We need the cover over a micro servo's gears, which also carries its mounting ears. In mm, z is up from the mounting plate, x from the case's centre.

The case below is 23.0 x 12.0, with a centring lip 1.0 high. Four 1.2 screws come up to z 3.6 at x ±10, y ±4.45. The plate has 2.0 holes at 28 centres and 36 of length.

Output axis, x -5.5: wheel 9.38 across, z 3.7 to 6.7; bearing 5 x 8 x 2 from z 8.5, 75 N sideways; shaft 5.0; horn from z 12.9. A 1.2 stop pin at z 7.4 reaches 4.75 from the axis, points to -x at centre and must stop at ±95° under 0.265 N m.

Gear axis, x 0.2: wheels 9.38 across up to z 3.4, a 3.22 pinion up to z 6.8, and a 1.2 pin up to z 9.4, 46 N sideways.

A label of 5.6 x 8.8 goes on top. Yearly need: 100,000.

The stop decides the material. Its faces start 4.1 mm from the axis, so the pin presses at about 4.4 mm with 0.265 / 0.0044 = 60 N along a line 0.66 mm long. That calls for glass-filled nylon, which also holds the screw threads and the bearing. The stop still has to be tested.

The cover is moulded with 0.55° of draft and side walls of 1.0 mm, which leave the 9.38 mm wheels nearly 0.3 mm a side. A turret 11.8 mm across rises over the output, with a 6.2 mm lobe over the gear pin, so the rest of the roof can stay low. Six crush ribs grip the bearing without a close bore. The pin's blind seat gives about 2.1 mm of grip: 46 / (1.2 x 2.1) = 18 MPa.

The ears are 2.6 mm thick and 32.7 mm over both, with slotted holes and small blends at their roots. The gate sits in a dimple on the turret, and the label in a 0.15 mm recess.

CAD program (build123d, mm):

```python
"""Top cover. The mounting plate's face, z 0 in the brief, lies at z 17.2 here."""

from math import cos, radians, sin, tan
from build123d import *

BODY_L, BODY_W, CORNER_R = 23.0, 12.0, 0.45
UPPER_SEAM = 17.2
BODY_TOP = 24.4
TURRET_TOP = 28.7
WALL = 1.1
DRAFT = 0.55
EDGE_R = 0.2
TAB_SPAN, TAB_T, TAB_HOLE_D, TAB_HOLE_PITCH, TAB_SLOT, TAB_ROOT_R = 32.7, 2.6, 2.0, 28.0, 1.1, 0.25
TURRET_D, LOBE_D, VALLEY_R, SHAFT_HOLE_D = 11.8, 6.2, 0.4, 5.2
GATE_X, GATE_D, DIMPLE_D, DIMPLE_DEPTH = -1.2, 0.7, 1.2, 0.12
LABEL_X = 7.2
RECESS_L, RECESS_W, RECESS_R, RECESS_DEPTH = 6.3, 9.5, 0.3, 0.15
OUTPUT_X = -5.5
TRAIN_CENTRES = 5.7
PIN_X = OUTPUT_X + TRAIN_CENTRES
STOP_ANGLE = 95
SCREW_X = 10.0
SCREW_Y = 4.45
SCREW_CLEAR_D = 1.3
SCREW_PILOT_D = 0.95
SCREW_PILOT_DEPTH = 5.8
TOP_BOSS_R = 1.45
TOP_WALL, TURRET_BORE, TURRET_LIP, RELIEF_D, RELIEF_H = 1.0, 9.84, 1.0, 6.6, 0.08
BEARING_SEAT_D, SEAT_MOUTH_D, CRUSH_D, CRUSH_R, CRUSH_RIBS = 8.06, 8.16, 7.91, 0.4, 6
PIN_DEPTH = 2.6
PIN_HEADROOM = 0.3
LEAD_IN, LEAD_IN_L, ROOM_CORNER_R, ROOM_FLOOR_R = 0.2, 0.3, 0.5, 0.3
BEARING_W = 2.0
PIN_D, PIN_L = 1.2, 12.0
STOP_PIN_D = 1.2
FAST_W = 0.7
THIRD_W = 1.2
OUTPUT_W = 3.0
WHEEL_GAP = 0.3
THRUST_H = 0.2
FIRST_Z = UPPER_SEAM + THRUST_H
SECOND_Z = FIRST_Z + FAST_W + WHEEL_GAP
THIRD_Z = SECOND_Z + FAST_W + WHEEL_GAP
OUTPUT_Z = THIRD_Z + THIRD_W + WHEEL_GAP
LOBE_CEILING = OUTPUT_Z + OUTPUT_W + WHEEL_GAP
BEARING_Z = TURRET_TOP - TURRET_LIP - BEARING_W
SCREW_SPOTS = [(i * SCREW_X, j * SCREW_Y) for i in (-1, 1) for j in (-1, 1)]
UP = (Align.CENTER, Align.CENTER, Align.MIN)
DOWN = (Align.CENTER, Align.CENTER, Align.MAX)


def lean(height):
    """What the draft takes off a face over this height."""
    return height * tan(radians(DRAFT))


def level(z):
    return Plane.XY.offset(z)


def polar(r, angle):
    return r * cos(angle), r * sin(angle)


def standing(outline, z, height, taper=DRAFT, end_r=0.0):
    """A drafted prism that narrows upward from height z, its far end rounded."""
    with BuildPart() as prism:
        with BuildSketch(level(z)):
            add(outline)
        extrude(amount=height)
        if taper:
            draft(prism.faces().filter_by(Plane.XY, reverse=True), level(z), taper)
        if end_r:
            fillet(prism.edges().group_by(Axis.Z)[-1], end_r)
    return prism.part


def case_outline(grow=0.0, length=BODY_L):
    with BuildSketch() as outline:
        RectangleRounded(length + 2 * grow, BODY_W + 2 * grow, CORNER_R + grow)
    return outline.sketch


def room_outline(boss_r, grow=0.0, start_x=-BODY_L, end_x=BODY_L):
    """The inside of a case piece, round the screw bosses, from start_x to end_x."""
    with BuildSketch() as room:
        Rectangle(BODY_L - 2 * WALL + 2 * grow, BODY_W - 2 * WALL + 2 * grow)
        with Locations(*SCREW_SPOTS):
            Circle(boss_r, mode=Mode.SUBTRACT)
        with Locations((start_x, 0)):
            Rectangle(BODY_L, BODY_W, align=(Align.MAX, Align.CENTER), mode=Mode.SUBTRACT)
        with Locations((end_x, 0)):
            Rectangle(BODY_L, BODY_W, align=(Align.MIN, Align.CENTER), mode=Mode.SUBTRACT)
        fillet(room.vertices(), ROOM_CORNER_R)
    return room.sketch


def turret_outline(grow=0.0):
    with BuildSketch() as outline:
        with Locations((OUTPUT_X, 0)):
            Circle(TURRET_D / 2 + grow)
        with Locations((PIN_X, 0)):
            Circle(LOBE_D / 2 + grow)
        fillet([v for v in outline.vertices() if abs(v.Y) > 1], VALLEY_R)
    return outline.sketch


gear_roof = BODY_TOP - WALL - RECESS_DEPTH
with BuildPart() as cover:
    # Body, tabs and turret
    add(standing(case_outline(), UPPER_SEAM, BODY_TOP - UPPER_SEAM, end_r=EDGE_R))
    add(standing(case_outline(length=TAB_SPAN), UPPER_SEAM, TAB_T, end_r=EDGE_R))
    add(standing(turret_outline(), BODY_TOP - 2 * EDGE_R, TURRET_TOP - BODY_TOP + 2 * EDGE_R, end_r=EDGE_R))
    # Blends at the roots of the tabs
    root_x, root_z = BODY_L / 2 - lean(TAB_T), UPPER_SEAM + TAB_T
    with BuildSketch(Plane.XZ):
        with Locations((0, root_z + TAB_ROOT_R)):
            Rectangle(2 * (root_x + TAB_ROOT_R), 2 * TAB_ROOT_R, align=(Align.CENTER, Align.MAX))
            with GridLocations(2 * (root_x + TAB_ROOT_R), 0, 2, 1):
                Circle(TAB_ROOT_R, mode=Mode.SUBTRACT)
    extrude(amount=BODY_W / 2 - CORNER_R, both=True)
    # Slotted holes for the two mounting screws
    with BuildSketch(level(UPPER_SEAM)):
        with GridLocations(TAB_HOLE_PITCH, 0, 2, 1):
            Circle(TAB_HOLE_D / 2)
        with GridLocations(TAB_SPAN, 0, 2, 1):
            Rectangle(TAB_SPAN - TAB_HOLE_PITCH, TAB_SLOT)
    extrude(amount=TAB_T, mode=Mode.SUBTRACT)
    # Label recess and gate dimple
    with BuildSketch(level(BODY_TOP)):
        with Locations((LABEL_X, 0)):
            RectangleRounded(RECESS_L, RECESS_W, RECESS_R)
    extrude(amount=-RECESS_DEPTH, mode=Mode.SUBTRACT)
    with Locations((GATE_X, 0, TURRET_TOP)):
        Cone(DIMPLE_D / 2 - 0.05, DIMPLE_D / 2, DIMPLE_DEPTH, align=DOWN, mode=Mode.SUBTRACT)
        Cylinder(GATE_D / 2, DIMPLE_DEPTH, align=DOWN)
    # Gear room, and its rise into turret and lobe
    add(standing(room_outline(TOP_BOSS_R, WALL - TOP_WALL), UPPER_SEAM, gear_roof - UPPER_SEAM, end_r=ROOM_FLOOR_R), mode=Mode.SUBTRACT)
    with BuildSketch(level(gear_roof - ROOM_FLOOR_R)):
        with Locations((OUTPUT_X, 0)):
            Circle(TURRET_BORE / 2)
    extrude(amount=LOBE_CEILING - gear_roof + ROOM_FLOOR_R, taper=DRAFT, mode=Mode.SUBTRACT)
    with BuildSketch(level(gear_roof)):
        with Locations((PIN_X, 0)):
            Circle(LOBE_D / 2 - WALL)
    extrude(amount=LOBE_CEILING - gear_roof, taper=DRAFT, mode=Mode.SUBTRACT)
    # The stop pin's track: its two end faces are the stops
    with BuildSketch(level(LOBE_CEILING)):
        with Locations((OUTPUT_X, 0)):
            Circle(TURRET_BORE / 2 - lean(LOBE_CEILING - gear_roof + ROOM_FLOOR_R))
        stop = radians(180 - STOP_ANGLE)
        apex = OUTPUT_X + STOP_PIN_D / 2 / sin(stop)
        x, y = polar(TURRET_D, stop)
        Polygon((apex, 0), (apex + x, -y), (TURRET_D, 0), (apex + x, y), align=None, mode=Mode.SUBTRACT)
    extrude(amount=BEARING_Z - LOBE_CEILING, taper=DRAFT, mode=Mode.SUBTRACT)
    # Bearing seat with crush ribs
    with BuildSketch(level(BEARING_Z)):
        with Locations((OUTPUT_X, 0)):
            Circle(BEARING_SEAT_D / 2)
            with PolarLocations(CRUSH_D / 2 + CRUSH_R, CRUSH_RIBS):
                Circle(CRUSH_R, mode=Mode.SUBTRACT)
    extrude(amount=BEARING_W, mode=Mode.SUBTRACT)
    with Locations((OUTPUT_X, 0, BEARING_Z)):
        Cone(SEAT_MOUTH_D / 2 + lean(BEARING_Z - LOBE_CEILING), SEAT_MOUTH_D / 2, BEARING_Z - LOBE_CEILING, align=DOWN, mode=Mode.SUBTRACT)
        Cone(SEAT_MOUTH_D / 2, SEAT_MOUTH_D / 2 - LEAD_IN, 2 * LEAD_IN, align=UP, mode=Mode.SUBTRACT)
    # Shaft hole
    with Locations((OUTPUT_X, 0, LOBE_CEILING)):
        Cylinder(RELIEF_D / 2, BEARING_Z + BEARING_W + RELIEF_H - LOBE_CEILING, align=UP, mode=Mode.SUBTRACT)
        Cylinder(SHAFT_HOLE_D / 2, TURRET_TOP - LOBE_CEILING, align=UP, mode=Mode.SUBTRACT)
    # Seat of the gear pin and pilot holes of the case screws
    with Locations((PIN_X, 0, LOBE_CEILING)):
        Cylinder(PIN_D / 2, UPPER_SEAM - PIN_DEPTH + PIN_L + PIN_HEADROOM - LOBE_CEILING, align=UP, mode=Mode.SUBTRACT)
        Cone(PIN_D / 2 + LEAD_IN, PIN_D / 2, LEAD_IN_L, align=UP, mode=Mode.SUBTRACT)
    with Locations(level(UPPER_SEAM)), Locations(*SCREW_SPOTS):
        Cone(SCREW_PILOT_D / 2 + lean(SCREW_PILOT_DEPTH), SCREW_PILOT_D / 2, SCREW_PILOT_DEPTH, align=UP, mode=Mode.SUBTRACT)
        Cone(SCREW_CLEAR_D / 2, SCREW_PILOT_D / 2, LEAD_IN_L, align=UP, mode=Mode.SUBTRACT)

result = cover.part
```
